- Lets a fitter pull a fuse link out of its clips by hand, and closes the fuse's bay while the link is in.
- Datum: centre of the link; z along it, x outwards to the hand, y across.
- Link: 14 × 51 size, caps 14.3 mm across and 13 mm long, body 13.7 mm.
- Clips 12 mm wide grip the caps at z ±18.75.
- The bay's mouth is at x 10.5. It is 52.5 mm high (z) and reaches from y −15 to y 11.5.
- The box's side cover stands at x 56 when closed.
- A test finger must not reach the clips.
- The link warms the carrier by about 3 W.
- Four in each box, 12,000 a year; the links are replaced and the carriers stay.

The carrier has to hold a link that the fitter changes without tools, so it grips by a snap. An eye 18 mm long sits on the bare middle of the link, 3.75 mm clear of each clip. Its mouth opens sideways and narrows to 13.0 mm at the eye's ends and 12.8 mm at its middle, so the 13.7 mm body must spring it open by 0.9 mm. The outward pull then acts across the mouth and doesn't push the link out through it. It does bend the inner jaw and so widen the mouth: by about 0.5 mm at 50 N, for a curved jaw of 8.2 mm mean radius and 18 × 2.5 mm section in moist PA6-GF30 (5000 MPa). That leaves about 0.4 mm of hold. The clips' real pull is still to be measured with the first carriers.

A 2.5 mm plate closes the bay flush with its mouth. It is 25.7 × 51 mm, which leaves gaps of 0.4 and 0.75 mm, far too small for a finger. A T-shaped grip stands 11.5 mm proud of the plate, with a bar 22 mm long and 12 mm wide to pull on.

Flame-retardant PA6-GF30 is tough enough for the snap. The part is the same above and below its middle, so the mould parts there and needs no slide.

CAD program (FreeCAD, mm):

```python
"""Fuse carrier."""

import math

import FreeCAD as App
import Part
from FreeCAD import Vector

PITCH, COPPER = 29, 2
FIN = 66
WALL = 2.5
FLOOR = (5, 7.5)
FUSE_D = 14.3
FUSE_L = 51
SEAT, FUSE_LIFT, FUSE_BACK = 45, 10.5, 9
CARRIER_GRIP = 22


def rect(x0, y0, x1, y1):
    return [(x0, y0), (x1, y0), (x1, y1), (x0, y1)]


def centred(x, y, w, h):
    return rect(x - w / 2, y - h / 2, x + w / 2, y + h / 2)


def mirrored(half):
    return [*half, *((-x, y) for x, y in reversed(half))]


def outline(points, z, r=0, inset=0):
    """A closed wire at z through counterclockwise points, corners rounded by r, then moved inwards."""
    points = [Vector(x, y, z) for x, y in points]
    count = len(points)
    normals = []
    for i in range(count):
        along = (points[(i + 1) % count] - points[i]).normalize()
        normals.append(Vector(-along.y, along.x, 0))

    corners = []
    for i, point in enumerate(points):
        n1, n2 = normals[i - 1], normals[i]
        mitre = (n1 + n2) * (1 / (1 + n1.dot(n2)))
        if r:
            centre = point + mitre * r
            middle = Vector(mitre).normalize()
            corners.append([centre - n * (r - inset) for n in (n1, middle, n2)])
        else:
            corners.append([point + mitre * inset])

    edges = []
    for i, corner in enumerate(corners):
        if r:
            edges.append(Part.Arc(*corner).toShape())
        edges.append(Part.LineSegment(corner[-1], corners[(i + 1) % count][0]).toShape())
    return Part.Wire(edges)


def pad(points, z0, z1, r=0, draft=0):
    """A boss or pocket with this outline and corner radius."""
    inset = abs(z1 - z0) * math.tan(math.radians(draft))
    return Part.makeLoft([outline(points, z0, r), outline(points, z1, r, inset)], True, True)


def pegs(d, z0, z1, draft=0):
    """Round bosses or holes."""
    height = abs(z1 - z0)
    end = d / 2 - height * math.tan(math.radians(draft))
    return Part.makeCone(d / 2, end, height, Vector(0, 0, z0), Vector(0, 0, 1 if z1 > z0 else -1))


face, bore = FIN - SEAT - FUSE_LIFT, FUSE_D - 0.4

# The upper half, drafted away from the middle plane
half = pegs(bore + 2 * WALL, 0, 9, draft=0.6)
half = half.multiFuse([
    pad(rect(face - WALL, FLOOR[0] + FUSE_BACK + 0.4 - PITCH, face, PITCH - COPPER / 2 - FUSE_BACK - FLOOR[1] - 0.4), 0, FUSE_L / 2, r=0.8, draft=0.55),
    pad(rect(face - WALL - 1, -WALL / 2, CARRIER_GRIP - 1, WALL / 2), 0, 8, draft=0.6),
    pad(centred(CARRIER_GRIP - WALL / 2, 0, WALL, 12), 0, 11, r=1, draft=0.6),
])
half = half.cut(pegs(bore, 9, 0, draft=0.6))
half = half.cut(pad(mirrored([(bore / 2 + 0.5, -10), (bore / 2 - 0.45, -4), (bore / 2 - 0.45, 0)]), 9, 0, draft=0.6))

result = half.fuse(half.mirror(Vector(0, 0, 0), Vector(0, 0, 1))).removeSplitter()
Part.show(result)
```
